Boards enter our machine through an opening in its side, 500 mm wide. We need the short uprights beside that opening, welded between two rails of the cover frame. The rails are 31.75 mm deep and flush outside. The lower one's top is z = 0; the upper one's underside is z = 158.

Measure y from the middle of the opening. A guard is screwed to the outer face at y 282, z 49 and 119, with M4. Next to it is a panel, whose M4 screw is at y 352, z 108. The seam between them is at y 328. On the other side of the opening the guard is mirrored, and the panel there needs no screw. Nothing may reach into the opening.

The guard stands 60 mm out and people lean on it: allow 200 N sideways at its edge. 1,600 a year.

Guard and panel screws are 70 mm apart, and both must land on the flat of one tube. With 6 mm corners, a 76 mm tube is flat over only 64 mm. The next width, 101.6 mm, is flat over 90. Centred between the screws at y 317, it ends at y 266, 16 mm clear of the opening.

Depth is 31.75 mm, flush with the rails. The 4 mm wall takes M4 threads directly, so no nuts are needed inside a closed tube.

Leaning on the guard twists the post: 200 N x 77 mm to the tube's middle = 15.4 N m. A closed tube takes that with 15,400 / (2 x 2,708 x 4) = 0.7 MPa of shear.

It is S235, sawn to 158.1 mm and tapped after welding, when the frame has stopped moving. The guard's pair of threads is repeated on both sides of the middle. With the single panel thread that makes five holes, and one piece for either side of the opening.

The model, in FreeCAD:

```python
"""Mouth post.

The outer face looks along -x. The lower rail's top, z = 0 in the brief, is at z = 816.875 here.
y = 0 is the post's middle, 317 from the middle of the opening. On the post that takes the panel's screw, y runs
toward the opening, against the brief's: the guard's threads are at y = 35 and the panel's at y = -35.
"""

import FreeCAD as App
import Part
from FreeCAD import Vector

X = Vector(1, 0, 0)
SIDES = (-1, 1)
SKIN = 1.52
HALF_W = 825
WAIST = 963
MOUTH_Z = 838
EDGE_SCREW = 741
FOOT_ROW = 136
JAMB_ROW = 925
LINTEL_ROW = 801
NARROW_SCREWS = [(-EDGE_SCREW, JAMB_ROW), (-352, JAMB_ROW), (-EDGE_SCREW, FOOT_ROW), (-390, FOOT_ROW)]
GUARD_Y, GUARD_SCREWS = 282, (-35, 35)
TUBE = 31.75
TUBE_WALL = 4
JAMB = 101.6
CAGE_OUT = HALF_W - SKIN
CAGE_X = CAGE_OUT - TUBE / 2
JAMB_Y = 317
WAIST_RAIL_Z = 975


def rods(points, way, d, length):
    return [Part.makeCylinder(d / 2, length, p, way) for p in points]


def rounded_bar(at, w, h, r, length):
    """An upright bar with rounded corners, centred on at, its foot at that height."""
    bar = Part.makeBox(w, h, length, at - Vector(w / 2, h / 2, 0))
    return bar.makeFillet(r, [e for e in bar.Edges if e.BoundBox.ZLength > length / 2])


def tube(at, section, length):
    """A rectangular hollow section (w, h, wall) that stands on the point at."""
    w, h, wall = section
    outer = rounded_bar(at, w, h, 1.5 * wall, length)
    inner = rounded_bar(at, w - 2 * wall, h - 2 * wall, wall / 2, length)
    return outer.cut(inner)


def at_x(x, points):
    return [Vector(x, y, z) for y, z in points]


def cage_post(width, zs, screws):
    post = tube(Vector(-CAGE_X, 0, zs[0]), (TUBE, width, TUBE_WALL), zs[1] - zs[0])
    # the drills run on into the hollow
    return post.cut(rods(at_x(-CAGE_OUT, screws), X, 4, 2 * TUBE_WALL))


guard = [(s * (JAMB_Y - GUARD_Y), (MOUTH_Z + WAIST) / 2 + v) for s in SIDES for v in GUARD_SCREWS]

result = cage_post(JAMB, (LINTEL_ROW + TUBE / 2, WAIST_RAIL_Z), guard + [(NARROW_SCREWS[1][0] + JAMB_Y, JAMB_ROW)])
Part.show(result)
```
